An electric actuator lifts a mower's deck. Its rear eye must be held so that it can swing, and so that a workshop can free it with hand tools.

- Two fixed lugs, each 6 mm thick and 21 mm apart, with 10.2 mm holes in line.
- The eye between them is 20 mm wide, also with a 10.2 mm hole.
- The way in is from the outer side, where a plate stands 42.5 mm from the lug's face.
- Load: 2.8 kN across the axis, when one actuator alone holds the deck at 3 g and mid height; 10% more near the lowest cut.
- The eye swings a few degrees, slowly. Wet grass and dust.
- 600 a year.

Lugs and gap take up 33 mm, and whatever goes in must be shorter than 42.5 mm to pass the plate. A headed pin with an E-clip fits: 34 mm of grip, then a groove of 8 mm diameter and a 3 mm tail. With the 3 mm head it is 41 mm long. The clip comes off with a screwdriver.

The shank is 9.95 mm, loose enough in 10.2 mm holes to go in by hand when the lugs are slightly out of line. It is held on both sides of the eye. Half the load, 1.4 kN, acts 8.5 mm from the middle of each lug, which gives about 125 MPa of bending, and 10% more near the lowest cut. C45 carries that without hardening.

It is turned from bar in one set-up, with a 16 mm head and a chamfered end, and zinc plated against the wet.

CAD program (OpenSCAD, mm):

```openscad
// Anchor pin. In double shear between the post's lugs: 125 MPa if one actuator alone holds the deck at 3 g.

$fn = 96;

PIN_D = 9.95;
LINK_T = 6;
ANCHOR_GAP = 21;
// DIN 6799 8
PIN_GROOVE = 8;
PIN_GROOVE_W = 1.05;
PIN_TAIL = 3;

PIN_HEAD_D = 16;
PIN_HEAD_T = 3;
ANCHOR_GRIP = ANCHOR_GAP + 2 * LINK_T + 1;
grip = ANCHOR_GRIP;

r = PIN_D / 2;
g = PIN_GROOVE / 2;
head = PIN_HEAD_D / 2;
end = -grip - PIN_GROOVE_W - PIN_TAIL;

module pin() {
    rotate_extrude()
        polygon([
            [0, end],
            [r - 0.8, end],
            [r, end + 0.8],
            [r, end + PIN_TAIL],
            [g, end + PIN_TAIL],
            [g, -grip],
            [r, -grip],
            [r, 0],
            [head, 0],
            [head, PIN_HEAD_T],
            [0, PIN_HEAD_T]
        ]);
}

pin();
```
